A welding torch hangs on a robot's tool flange, and stray welding current would ruin the robot's bearings. Design the part that joins the two and parts them electrically.

Robot side, as seen from the torch:
- a 50 mm flange with a 25 mm pilot recess, 4 mm deep;
- four M6 threads on a 40 mm circle at 45°;
- a 6 mm pin, 20 mm above the centre, 7 mm proud.

Torch side:
- a flat metal bracket, held by four M6 screws on a 56 mm circle at 0°, which reach 12 mm in;
- two 6 mm dowels on the same circle, at 22° and 202°, 8 mm deep.

The bracket covers the flange's screws. The joint bears 26 N m of bending and 14 N m of turning at its peak, near the heat of the arc. The voltage is about 100 V. 400 a year.

Phenolic laminate insulates, does not melt near the arc and is stiff enough to keep the torch in place, which a soft plastic washer stack would not be. At this number it is turned from stock, then drilled and tapped.

Two separate sets of screws do the parting, as no metal may run from flange to bracket. The flange's screws sit in counterbores 11 mm deep. With a washer under each, their heads end 3.4 mm below the bracket, and 7 mm of laminate lies beneath them. The bracket's screws go into the laminate itself, 12 mm or two diameters deep, and end 6 mm short of the flange's plane. The upper one passes the flange's pin with 2 mm of laminate between them.

Those depths add up to a disc 18 mm thick. It is 70 mm across, which leaves 4 mm outside the bracket's threads. A 24.96 mm spigot, 3 mm high, centres it on the flange, and reamed holes take pin and dowels.

The part in CadQuery (millimetres):

```python
"""Insulator. Keeps the welding current out of the robot's bearings."""

import math
import cadquery as cq

LEAD_IN = 0.5
SLIP = 0.04
CLEAR = {3: 3.4, 4: 4.5, 5: 5.5, 6: 6.6, 8: 9, 10: 11, 16: 18}
DRILL_POINT = 140


def polar(r, angle, centre=(0, 0)):
    return (centre[0] + r * math.cos(math.radians(angle)), centre[1] + r * math.sin(math.radians(angle)))


def ring_of(pcd, count, start=0):
    return [polar(pcd / 2, start + 360 * k / count) for k in range(count)]


def reamed(d, depth):
    """The room of a reamed blind hole, sunk from the origin along -z."""
    r, deep = (d - 0.25) / 2, depth + 1
    tip = deep + r / math.tan(math.radians(DRILL_POINT / 2))
    return (
        cq.Workplane("XZ")
        .polyline([(0, -tip), (r, -deep), (r, -depth), (d / 2, -depth), (d / 2, 0), (0, 0)])
        .close()
        .revolve(360, (0, 0), (0, 1))
    )


INSULATOR_T = 18
TOOL_TAPS = ring_of(40, 4, 45)
INSULATOR_TAPS = ring_of(56, 4)
INSULATOR_DOWEL = (0, 20)
MOUNT_DOWELS = ring_of(56, 2, 22)

spigot = (
    cq.Workplane("XY")
    .circle((25 - SLIP) / 2)
    .extrude(-3)
    .faces("<Z")
    .edges()
    .chamfer(LEAD_IN)
)

insulator = (
    cq.Workplane("XY")
    .circle(70 / 2)
    .extrude(INSULATOR_T)
    .edges("%CIRCLE")
    .chamfer(LEAD_IN)
    .union(spigot)
    .faces(">Z")
    .workplane(origin=(0, 0, INSULATOR_T))
    .pushPoints(TOOL_TAPS)
    .cboreHole(CLEAR[6], 13, 11)
    .faces(">Z")
    .workplane(origin=(0, 0, INSULATOR_T))
    .pushPoints(INSULATOR_TAPS)
    .hole(6)
)

dowel = reamed(6, 8)
insulator = insulator.cut(dowel.rotate((0, 0, 0), (1, 0, 0), 180).translate((*INSULATOR_DOWEL, 0)))
for x, y in MOUNT_DOWELS:
    insulator = insulator.cut(dowel.translate((x, y, INSULATOR_T)))

result = insulator
```
